Inside a hose feeder, a tray under an oiled chain has two slots 28 mm wide, open to the back, so that it can slide out past two upright 25 mm shafts. With the feeder closed, this part must cover those slots behind the shafts, and the gap of up to 6 mm along the tray's back edge. It belongs to the 2 mm stainless back cover, and comes straight off backward with it. Datums are the cover's inner face and the tray's underside. The shafts' axes are 66 mm from the cover and 139.5 mm to either side of the middle. The end walls are 428 mm apart. Polyurethane-tyred rollers turn 27 mm below the tray, and their hubs, 45 mm in diameter, 13 mm below it. It carries no load beyond handling, in a damp space. One goes into each of 25 machines a year.

Since it has to leave with the cover, the simplest closure is a shelf fixed to that cover. I laser-cut 2 mm 304 sheet, fold it once to an angle and weld it on. The same steel as the cover welds and passivates with it.

The horizontal leg lies 1 mm below the tray. It reaches 51.5 mm in from the cover, which leaves 2 mm to the shafts' surfaces. Its front edge is straight, so nothing hooks round a shaft when the cover is pulled off. One strip, 424 mm long, covers both slots and the back gap, with 2 mm free at each end wall.

The other leg turns down, 19 mm high overall, and gives a long face against the cover for the welds. Its lower edge stays about 7 mm above the level of the rollers. The fold also keeps the thin strip straight.

CAD program (OpenSCAD, mm):

```openscad
/* Guard shelf. On the back cover, it shuts the tray's two slots behind the shafts and the gap along its back.
The cover's inner face lies at x = -112, the tray's underside at z = 45 and the middle between the shafts at y = 0; x runs forward and z up. */

$fn = 96;

SHAFT_D = 25;
BOX_LEFT = -112;
BOX_L = 452;
END_T = 12;
COVER_T = 2;
HOSE_X = 15;
DRIVE_R = 61;
FEED_X = HOSE_X - DRIVE_R;
GUARD_Z = 45;
PANEL_R = 2;

top = GUARD_Z - COVER_T;
front = FEED_X - SHAFT_D / 2 - 2;

// Points on an arc about c, from angle a to angle b.
function arc(c, r, a, b, n = $fn / 4) =
    [for (i = [0 : n]) let (w = a + (b - a) * i / n) c + r * [cos(w), sin(w)]];

// The section of a strip t thick, up the cover and forward under the tray, bent to the inner radius r.
module strip(t, r) {
    bend = [BOX_LEFT + t + r, top - t / 2 - r];
    polygon(concat(
        [[BOX_LEFT, GUARD_Z - 20]],
        arc(bend, r + t, 180, 90),
        [[front, top + t / 2], [front, top - t / 2]],
        arc(bend, r, 90, 180),
        [[BOX_LEFT + t, GUARD_Z - 20]]
    ));
}

rotate([90, 0, 0])
    linear_extrude(height = 2 * (BOX_L / 2 - END_T - COVER_T), center = true)
        strip(COVER_T, PANEL_R);
```
